An ultrasonic sensor hangs under the end of an arm on a waste grab and measures the distance to the waste. It needs a mount that also protects it from lumps that fall past or swing against it. We use 80 a year.

The arm is a 50 mm square steel tube, and the mount is welded to its underside. Take that face as datum, measuring away from the arm. The sensor has an M30 × 1.5 thread, whose first 14 mm do the holding. A hexagon follows, 36 mm across flats and 6 mm high, and the sensing face lies 52 mm from the datum. Its lead leaves upward through a 20 mm hole in the arm.

The sensor is screwed in from below and must be replaceable with a socket spanner. Nothing may stand in front of its face. Dirt and water should not collect in the mount.

The sensor wants a thread above and a guard round it, open below. One turned cup in S235 does both, and mild steel welds easily to the arm.

The top is 14 mm thick and tapped M30 × 1.5 right through, so the whole holding thread bears and the lead passes on into the arm. Below it the cup is 90 mm outside with a 5 mm wall. The 80 mm bore leaves 19 mm beside the hexagon's corners, room for a socket.

At 70 mm high, the rim stands 18 mm beyond the sensing face, so a lump meets steel first. The bore is straight and open, so it neither shades the sensor nor holds water.

The mouth has 1 mm chamfers inside and out. The top edge is chamfered by 2 mm. Everything is cut on the lathe from bar, which suits 80 pieces a year and needs no special tool.

CAD program (FreeCAD, mm):

```python
"""Sensor cup."""

import FreeCAD as App
import Part
from FreeCAD import Vector

M30F = (30, 1.5, 28.5)


def turned(profile):
    """The half section of a round piece, from (radius, z) points."""
    points = [Vector(r, 0, z) for r, z in profile]
    return Part.Face(Part.makePolygon(points + points[:1]))


LEAD_IN = 1
CUP_D = 90
CUP_H = 70
CUP_TOP = 14
CUP_WALL = 5
CUP_OUTSIDE = [(CUP_D / 2 - LEAD_IN, -CUP_H), (CUP_D / 2, LEAD_IN - CUP_H), (CUP_D / 2, -2), (CUP_D / 2 - 2, 0)]

inside = CUP_D / 2 - CUP_WALL
cup = turned(CUP_OUTSIDE + [(M30F[0] / 2, 0), (M30F[0] / 2, -CUP_TOP), (inside, -CUP_TOP), (inside, LEAD_IN - CUP_H), (inside + LEAD_IN, -CUP_H)]).revolve(Vector(0, 0, 0), Vector(0, 0, 1), 360)

result = cup
Part.show(result)
```
